Water passes between the two cabinets of a grinding machine through a plug-in coupling on an upright steel wall. This part catches the coupling's drips and leads them to a leak tray. Distances run left or right from the coupling's middle, and outward from the wall's face.

- The coupling is 30 mm wide and stands out 40 mm. Hoses plug into both its sides, so drips must be caught from 65 mm left to 25 mm right.
- The part is fixed along the wall, which begins 16 mm left, and falls 6° to the right.
- It must discharge beyond a frame beam that ends 229 mm right. The open tray begins there, lower down.
- From 186 mm right onward a casting faces the wall, 62 mm out. The other cabinet's frame stands 86 mm left.
- It carries drips of deionised water only, at 20 to 25 °C.
- 30 are needed a year.

The drips have to be carried from 65 mm left of the coupling to past 229 mm right, which is 294 mm. Laid at 6°, a 330 mm channel covers 330 × cos 6° = 328 mm, so 34 mm is left to share between the two ends.

Both ends are open. The channel drops 330 × sin 6° = 34 mm over its length, so water leaves at the tray's end and no end plates are needed.

It is 56 mm wide, which keeps it 6 mm clear of the casting. The inside of its outer edge lies 54 mm from the wall, 14 mm beyond the front of the coupling. The two folded edges are 30 mm high, and the rear one lies flat on the wall, where it is welded.

2 mm DC01 sheet, laser-cut and folded twice, needs no tooling for 30 a year. Powder coating after welding protects the steel and the seam from the water.

The model, in CadQuery:

```python
"""Dock gutter. A channel, drawn upside down: in place its folded edges point up.

The origin is the middle of its underside, 94 mm right of the coupling's middle and 28 mm out from the wall.
x points away from the wall, and y up the slope to the left.
"""

import cadquery as cq

SHEET = 2
GUTTER = (56, 330, 30)


def channel(wide, long, deep, t=SHEET):
    """Sheet with its face on z = 0 and the two edges along y folded down."""
    base = cq.Workplane("XY", origin=(0, 0, -deep))
    outside = (
        base.box(wide, long, deep, centered=(True, True, False))
        .edges("|Y and >Z")
        .fillet(2 * t)
    )
    inside = (
        base.box(wide - 2 * t, long, deep - t, centered=(True, True, False))
        .edges("|Y and >Z")
        .fillet(t)
    )
    return outside.cut(inside)


result = channel(*GUTTER)
```
